At the tip of a grill's knife arm, a light receiver watches a laser beam that finds the meat's surface; it needs a closed housing against fat and radiant heat. The datum is the centre of the arm's end face; the arm is 40 mm high and 20 mm deep. A hanger plate, 22 mm wide and flush with the arm's tip, has its rear face 7 mm in front of the datum, with M4 screws 25.5 and 48.5 mm down and an M6 bolt 37 mm down, all 11 mm in from the tip. The beam runs parallel to the arm, 76 mm back and 40 mm down. The receiver (22 x 18 x 12 mm) has two M3 threads, 8 mm either side of the beam. Its lead leaves the arm's rear face 14 mm down and 11 mm in from the tip. A windowed lid closes the inner side with M3 screws 14 and 92 mm back, 29 mm down. A drip shield needs two M3 threads at the rear, 8 mm in from the tip, 17 and 40 mm down. Yearly quantity: 300.

The housing has to hold threads on three faces and keep the receiver in line with the beam, so I mill it from a block of aluminium 6061-T6. At 300 a year a casting tool would not pay.

The block is 22 mm thick, like the hanger, and reaches from the hanger to 95 mm back. A step lets it sit under and behind the arm, 1 mm clear of the arm's underside and rear face. With no gap there, the tolerances of the welded arm could keep the housing from seating on its hanger. The lid's front edge still touches the arm's rear face, so I ask the lid's designer to cut it back 1 mm. I also ask the arm's designer to weld the hanger from the front only, because a bead in the corner behind it would need more than this 1 mm. One pocket, 71 x 41 mm and 19 mm deep, opens toward the lid and leaves a 3 mm end wall. The receiver is screwed to that wall from outside.

In front of the pocket 25 mm stays solid, enough for the blind M4 and M6 threads. The rear wall is 6 mm for the shield's screws. A 7 mm hole leads from the arm straight into the pocket. A silicone sleeve 10 mm long runs through the 7 mm of wall there and the 1 mm gap into the arm, so the cable never comes outside. The pocket's corners have a 4.5 mm radius for a stout cutter. The block is tumbled and anodised.

CAD program (build123d, mm):

```python
"""Receiver housing.

x runs along the arm toward its tip, y to the rear and z up.
The brief's datum, the centre of the arm's end face, lies at (627, -36, 0).
"""

from build123d import *

X, Y, Z = Vector(1, 0, 0), Vector(0, 1, 0), Vector(0, 0, 1)
HIGH = (Align.CENTER, Align.CENTER, Align.MAX)
CUT = Mode.SUBTRACT


def seats(way, points):
    """Places for screws or holes: at each point, with +z along way, out of the work."""
    return [Plane(origin=point, z_dir=way).location for point in points]


THIN = 0.8
BRACKET = 3
PITCH = {3: 0.5, 4: 0.7, 5: 0.8, 6: 1, 8: 1.25}  # ISO metric coarse
CLEAR = {3: 3.4, 4: 4.5, 5: 5.5, 6: 6.6, 8: 9}  # ISO 273 medium
ARM_H = 40
ARM_D = 20
ARM_Y = -36
ARM_END = 627
ARM_FRONT = ARM_Y - ARM_D / 2
ARM_GAP = 1  # keeps the step off the welded arm, so that the housing seats on its hanger
LASER_X = (112, 142)
BEAM_AT = (40, -40)
RECEIVER_X, RECEIVER_Y, RECEIVER_Z = (ARM_END - 22, ARM_END), (ARM_FRONT + BRACKET, 59), (-54, -7)
RECEIVER_BOLT, *RECEIVER_HANGER_SCREWS = seats(-Y, [(sum(RECEIVER_X) / 2, ARM_FRONT, -37 + v) for v in (0, -11.5, 11.5)])
RECEIVER_SCREWS = seats(X, [(RECEIVER_X[1], BEAM_AT[0] + u, BEAM_AT[1]) for u in (-8, 8)])
PANE_SCREWS = seats(-X, [(RECEIVER_X[0] - THIN, y, -29) for y in (-22, RECEIVER_Y[1] - 3)])
RECEIVER_SHIELD_SCREWS = seats(Y, [(sum(RECEIVER_X) / 2 + 3, RECEIVER_Y[1] + THIN, z) for z in (-17, -40)])
LEAD_HOLES = seats(-Z, [(sum(LASER_X) / 2, ARM_Y + 3, -ARM_H / 2)]) + seats(Y, [(sum(RECEIVER_X) / 2, ARM_Y + ARM_D / 2, -14)])


def slab(xs, ys, zs, mode=Mode.ADD):
    """A block between two values on each axis."""
    with Locations(tuple(sum(ends) / 2 for ends in (xs, ys, zs))):
        Box(*(abs(ends[1] - ends[0]) for ends in (xs, ys, zs)), mode=mode)


def pad(at, width, length, radius, height, mode=Mode.ADD):
    """A rectangle with round corners, raised from a place along its z."""
    with BuildSketch(Plane(at)) as sketch:
        RectangleRounded(width, length, radius)
    extrude(sketch.sketch, height, mode=mode)


def holes(places, d, depth, start=0):
    """Holes under places, from start to start + depth below each."""
    with Locations(*[place * Pos(0, 0, -start) for place in places]):
        Cylinder(d / 2, depth, align=HIGH, mode=CUT)


def blind_threads(places, d, depth, start=0):
    """Tapped holes, with the core hole that runs on below the thread."""
    holes(places, d, depth, start)
    holes(places, d - PITCH[d], depth + 2.5 * PITCH[d], start)


def facing(way, points, up=Z):
    """Places on a wall that looks along way, with y up."""
    return [Plane(origin=point, x_dir=up.cross(way), z_dir=way).location for point in points]


RECEIVER_ROOM = (facing(-X, [(RECEIVER_X[0], 17.5, sum(RECEIVER_Z) / 2)])[0], 71, 41, 4.5, 19)

with BuildPart() as housing:
    slab(RECEIVER_X, RECEIVER_Y, RECEIVER_Z)
    slab(RECEIVER_X, (RECEIVER_Y[0], ARM_Y + ARM_D / 2 + ARM_GAP), (-ARM_H / 2 - ARM_GAP, 0), CUT)  # it sits under and behind the arm
    pad(*RECEIVER_ROOM[:4], -RECEIVER_ROOM[4], CUT)
    blind_threads(RECEIVER_HANGER_SCREWS, 4, 7, BRACKET)
    blind_threads([RECEIVER_BOLT], 6, 11, BRACKET)
    blind_threads(PANE_SCREWS, 3, 7, THIN)
    holes(RECEIVER_SHIELD_SCREWS, 3, 10)
    holes(RECEIVER_SCREWS, CLEAR[3], 3)
    holes([LEAD_HOLES[1] * Rot(180, 0, 0)], 7, 13)

result = housing.part
```
